Please draw the seal between a drone's controller drum and its screwed lid. Take the lid's sealing land as zero; when the lid is home, the drum's ledge is 1.6 mm above it.

The groove is a ring between an inner lip of 32.4 mm radius and an outer wall of 34 mm radius. At four screws, on a 30 mm radius at 45, 135, 225 and 315°, the lip swings inwards to 4 mm round the screw's centre. There a 5 mm metal collar stands through the groove and stops the lid. The drum's ledge round each screw is 3.7 mm in radius.

The screws are small and the lid is thin, so closing it must take little force. It has to keep out water jets from -20 to +50 °C and survive the lid being opened for repairs. One per unit, 5,000 a year.

Silicone keeps its spring in the cold and can be used again after the lid has been off, so I press the gasket as one loose ring. It is 2 mm high, which a gap of 1.6 mm squeezes by a fifth.

A plain rectangle of that height would be stiff and would overfill the groove. So only the lower 1.05 mm has the full width of 1.35 mm. Above it is a bead 0.79 mm wide, which does the sealing with less force. The section is 2.17 mm² in a groove of 2.56 mm², about 85% full, so the rubber has somewhere to go before the collars stop the lid.

At each screw the ring widens into an eye of 3.7 mm radius with a 5.2 mm hole. The eye seals round the screw as well, and its hole clears the collar by 0.1 mm, which locates the ring while the lid is offered up.

The part in build123d (millimetres):

```python
"""Gasket."""

import math
from build123d import *

COVER_SCREW_R = 30
BOSS_R = 3.7
COLLAR_R = 2.5
GASKET_IN, GASKET_OUT, GASKET_T, GASKET_BEAD, BEAD_INSET = 32.4, 33.75, 2, 0.95, 0.28


def polar(r, angle):
    return r * math.cos(math.radians(angle)), r * math.sin(math.radians(angle))


def bolt_circle(r, start=0):
    return [polar(r, start + 90 * k) for k in range(4)]


COVER_SCREWS = bolt_circle(COVER_SCREW_R, 45)


def rim_band(r_out, r_in, eye):
    """A ring along the cover's rim, with an eye at each screw."""
    with BuildSketch() as band:
        Circle(r_out)
        Circle(r_in, mode=Mode.SUBTRACT)
        with Locations(*COVER_SCREWS):
            Circle(eye)
        Circle(r_out, mode=Mode.INTERSECT)
    return band.sketch


with BuildPart() as gasket:
    for inset, high in ((0, GASKET_T - GASKET_BEAD), (BEAD_INSET, GASKET_T)):
        extrude(rim_band(GASKET_OUT - inset, GASKET_IN + inset, BOSS_R - inset), high)
    with Locations(*COVER_SCREWS):
        Hole(COLLAR_R + 0.1)

result = gasket.part
```
